This is the lower half of a drone's slide-in battery, which weighs 60 g complete. With x = 0 in the middle and the drone's own y and z, the bay is 31.5 mm wide, has rails at z = 5.6, stops the pack at y = -2.2 and opens at the tail, y = 66.7. Below the rails runs a keel 14 mm wide with its floor at z = 1.2; a window in that floor, 9.6 mm wide, ends at y = 63.9 and is there to hold the pack. The upper half joins at z = 15.1. Inside lie two cells of 28 x 60 x 7.5 mm, flat on each other, and ahead of them an upright board, 28 mm wide and 0.8 mm thick, with a contact socket facing forward and a USB-C socket facing +x. In a full climb the pack presses down with 1.7 N, and with the nose held up its 0.6 N pull toward the tail. A finger should free it with about 5 N. Production is 60,000 a year.

The catch has to spring hundreds of times without a loose part, so it is moulded on: a tongue under the floor, 24 mm long, 13 mm wide and 1.7 to 1.4 mm thick. ABS bends well enough for this and can be welded to the upper half.

The tongue's barb drops 0.8 mm below the keel's floor into the window. Pressed up some 21 mm from its root, the tongue needs about 5 N to lift the barb clear, with roughly 16 MPa at the root. The barb's rear face is square, so a pull on the pack does not lift it. A slide from the tail forms the slit above the tongue.

Two runners stiffen the root and guide the pack in the keel. The walls are 1 mm, and 1.5 mm outer edges lead it into the bay. Ribs hold the board and stop the cells, and some stand 1.2 mm above the rim to locate the upper half. Ribbed sides behind the tail give a grip.

The part in build123d (millimetres):

```python
"""Battery case."""

import math
from functools import cache
from build123d import *

WALL = 1.2
DRAFT = 1.0
FINE_DRAFT = 0.6
CORNER_R, ROOT_R = WALL / 2, 0.4  # inside corners between walls, and at the roots of ribs and bosses
SHUT_OFF = 3  # lean of an opening's edges, where steel shuts on steel
PACK_Y, PACK_Z, PACK, PACK_WALL, CELL = -2.2, 5.6, (31, 77, 19.2), 1.0, (28, 60, 7.5)
PACK_CORNER_R, PACK_EDGE_R = 1.8, 1.5 * PACK_WALL
PACK_SPLIT = 15.1
CONTACT_Z = 14.5
PACK_BOARD = (28, 16, 0.8)
PACK_BOARD_Y = 4.2
CELL_Y = 39
GRIP_RIBS = (68.2, 70.2, 72.2)
GRIP_H = 0.6
GRIP_REACH = 7.5
USB = (8.94, 3.2, 6.8)
CHARGE_LAMP_X = -6.6
TONGUE_ROOT, TONGUE_TIP, TONGUE_HALF, TONGUE_Z, TONGUE_T = 49.5, 73.5, 6.5, 1.4, (1.7, 1.4)
BARB_Y = 63.6
BARB_HALF = 4
BARB = 1.0
SIDES = (1, -1)


def slope(angle):
    return math.tan(math.radians(angle))


def sided(points, side):
    return [(side * p[0], *p[1:]) for p in points]


def oblong(x0, x1, y0, y1, r=0):
    return [(x0, y0, r), (x1, y0, r), (x1, y1, r), (x0, y1, r)]


def outline(points, z=0.0, inset=0.0):
    """A closed wire through corners (x, y) or (x, y, radius), set in by inset."""
    if sum(a[0] * b[1] - a[1] * b[0] for a, b in zip(points, [*points[1:], points[0]])) < 0:
        points = points[::-1]
    spots, corners = [Vector(p[0], p[1], z) for p in points], []
    for k, p in enumerate(points):
        a, b = (spots[k] - spots[k - 1]).normalized(), (spots[(k + 1) % len(spots)] - spots[k]).normalized()
        corner = spots[k] + Vector(-a.Y - b.Y, a.X + b.X) * (inset / (1 + a.dot(b)))
        turn = math.atan2(a.cross(b).Z, a.dot(b))
        if len(p) > 2 and p[2]:
            r = max(p[2] - math.copysign(1, turn) * inset, 0.2)
            reach = r * math.tan(abs(turn) / 2)
            corners.append((corner - a * reach, corner + (b - a).normalized() * (math.hypot(r, reach) - r), corner + b * reach))
        else:
            corners.append((corner,))
    edges = []
    for here, after in zip(corners, [*corners[1:], corners[0]]):
        edges += [Edge.make_three_point_arc(*here)] if len(here) == 3 else []
        edges.append(Edge.make_line(here[-1], after[0]))
    return Wire(edges)


def slab(points, z0, z1, draft=DRAFT, inset=0.0):
    """An outline drawn from z0 to z1, narrowing by the draft on its way."""
    with BuildPart() as feature:
        with BuildSketch(Plane.XY.offset(z0)):
            add(Face(outline(points, inset=inset)))
        if draft:
            with BuildSketch(Plane.XY.offset(z1)):
                add(Face(outline(points, inset=inset + abs(z1 - z0) * slope(draft))))
            loft(ruled=True)
        else:
            extrude(amount=z1 - z0)
    return feature.solid()


def block(x0, x1, y0, y1, z0, z1):
    return Solid.make_box(abs(x1 - x0), abs(y1 - y0), abs(z1 - z0), Plane((min(x0, x1), min(y0, y1), min(z0, z1))))


def across(points, x0, x1):
    """A side outline (y, z) drawn along x."""
    return Plane.YZ * slab(points, x0, x1, 0)


def fore(shape):
    """Stands a shape up: its y becomes the height and its z points forward."""
    return Plane.XZ * shape


def one(shape):
    return max(shape.solids(), key=lambda solid: solid.volume)


def edges_at(shape, z):
    """The edges of a shape that lie at height z."""
    return [edge for edge in shape.edges() if all(abs((edge @ t).Z - z) < 1e-4 for t in (0, 0.5, 1))]


def rounded(shape, way, radius=CORNER_R):
    """A block or room with the edges round its top (1) or its bottom (-1) rounded."""
    solid = one(shape)
    return solid.fillet(radius, solid.faces().sort_by(Axis.Z)[-1 if way > 0 else 0].edges())


def footed(shape, z, radius=ROOT_R):
    """A rib, boss or wall that is rounded into the floor or roof at height z, in which its nearer end lies."""
    half = 200
    plate = block(-half, half, -half, half, z, z + math.copysign(20, z - shape.bounding_box().center().Z))
    joined = one(plate + shape)
    return one(joined.fillet(radius, [edge for edge in edges_at(joined, z) if edge.length < half]) - plate)


def pack_half(way, inset=0.0):
    """The battery's case above its parting (1) or below it (-1); its round edges keep the wall even and lead it into the bay."""
    wide, long, high = PACK
    plan, face = oblong(-wide / 2, wide / 2, PACK_Y, PACK_Y + long, PACK_CORNER_R), PACK_Z + high * (way > 0)
    return rounded(slab(plan, PACK_SPLIT - way * inset, face - way * inset, FINE_DRAFT, inset), way, PACK_EDGE_R - inset)


def pack_mouth():
    return fore(slab(oblong(-5.2, 5.2, CONTACT_Z - 3.2, CONTACT_Z + 3.2), -PACK_Y + 1, -PACK_Y - 2, 0))


def pack_notches(way):
    """Half the opening for the charging socket, and in the lid a peephole for the charge lamp."""
    wide, high, _ = USB
    face, start = PACK_BOARD_Y - PACK_BOARD[2], PACK_SPLIT - way * 0.1
    socket = slab(oblong(12, 17, face - high - 0.1, face + 0.1), PACK_SPLIT + way * (wide / 2 + 0.15), start, -SHUT_OFF)
    lamp = slab(oblong(CHARGE_LAMP_X - 0.5, CHARGE_LAMP_X + 0.5, PACK_Y - 1, PACK_Y + 2), PACK_SPLIT + 1.2, start, -SHUT_OFF)
    return [socket, lamp] if way > 0 else [socket]


def pack_slots(z0, z1):
    """Ribs that hold the board."""
    return [slab(sided(oblong(12.8, 14.9, y, y + 0.9), side), z0, z1, -0.5) for side in SIDES
            for y in (PACK_BOARD_Y - PACK_BOARD[2] - 1.1, PACK_BOARD_Y + 0.2)]


def pack_grips(way):
    """Ribs on the sides, behind the tail."""
    half = PACK[0] / 2
    return [slab(sided(oblong(half - 0.6, half + GRIP_H, y - 0.5, y + 0.5), side), PACK_SPLIT, PACK_SPLIT + way * GRIP_REACH, FINE_DRAFT)
            for side in SIDES for y in GRIP_RIBS]


def grip_rib(y, z, way):
    """A rib across the latch's tab (-1) or the lid (1), between which thumb and finger pinch."""
    return slab(oblong(0.5 - TONGUE_HALF, TONGUE_HALF - 0.5, y - 0.7, y + 0.7), z - way * 0.2, z + way * GRIP_H, 20)


def pack_latch():
    """The tongue with its barb and tab, on two runners that stiffen its root and key the pack in the keel."""
    (root_t, tip_t), top, foot, end = TONGUE_T, PACK_Z + 0.3, TONGUE_ROOT - TONGUE_T[0], PACK_Y + PACK[1] - 1.7
    tongue = [(foot - 1, top), (foot - 1, PACK_Z), (foot - 0.1, PACK_Z, CORNER_R), (foot, TONGUE_Z), (TONGUE_TIP, TONGUE_Z),
              (TONGUE_TIP, TONGUE_Z + tip_t), (TONGUE_ROOT, TONGUE_Z + root_t, 0.8), (TONGUE_ROOT, PACK_Z - 0.25, 0.8), (end, PACK_Z), (end, top)]
    runner = [(PACK_Y + 2, top), (PACK_Y + 2, PACK_Z), (PACK_Y + 5, PACK_Z - 2), (foot - 12, PACK_Z - 2), (foot - 3, TONGUE_Z),
              (foot + 0.5, TONGUE_Z), (foot + 0.5, top)]
    barb = [(BARB_Y - 5, TONGUE_Z + 0.1), (BARB_Y - 1, TONGUE_Z - BARB), (BARB_Y, TONGUE_Z - BARB), (BARB_Y, TONGUE_Z + 0.1)]
    strip = lambda x0, x1: slab(oblong(x0, x1, -10, 80), top, 0, FINE_DRAFT)
    runners = [across(runner, -9, 9) & strip(side * (TONGUE_HALF - 1.2), side * TONGUE_HALF) for side in SIDES]
    return [across(tongue, -9, 9) & strip(-TONGUE_HALF, TONGUE_HALF), across(barb, -BARB_HALF, BARB_HALF),
            *runners, *(footed(rib & block(-9, 9, PACK_Y + 5, 80, 0, top), PACK_Z) for rib in runners),
            *(grip_rib(y, TONGUE_Z, -1) for y in GRIP_RIBS)]


@cache
def make_battery_case():
    """Lower half of the pack, with the latch under its floor; the cells lie flat on that floor."""
    floor, inner, front, end = PACK_Z + PACK_WALL, PACK[0] / 2 - PACK_WALL, PACK_Y + PACK_WALL, PACK_Y + PACK[1] - PACK_WALL
    with BuildPart() as case:
        add(pack_half(-1) - pack_half(-1, PACK_WALL))
        add([*pack_slots(PACK_SPLIT, floor - 0.4), *pack_grips(-1), *pack_latch(),
             slab(oblong(-6, 6, PACK_BOARD_Y - 1.6, PACK_BOARD_Y + 0.8), floor - 0.4, floor + 0.5, 0)])
        # Ribs inside the rim locate the lid for welding; those on the sides are the cells' end stops too
        stops = [oblong(12.8, inner + 0.3, *(CELL_Y + way * (CELL[1] / 2 + y) for y in (0.3, 1.4))) for way in SIDES]
        within = pack_half(-1, 0.3) - block(-20, 20, -9, 80, PACK_SPLIT, 30) + pack_half(1, PACK_WALL + 0.12)
        for plan in (*stops, oblong(9, 10.2, front - 0.3, front + 1.2), oblong(9, 10.2, end - 1.2, end + 0.3)):
            add([slab(sided(plan, side), PACK_SPLIT + 1.2, floor - 0.4, -0.5) & within for side in SIDES])
        # A collar round the socket's mouth
        add(slab(oblong(-6.4, 6.4, front - 0.3, front + 0.4), PACK_SPLIT, floor - 0.4, -0.5) & within)
        add([pack_mouth(), *pack_notches(-1)], mode=Mode.SUBTRACT)
    return case.part


result = make_battery_case()
```
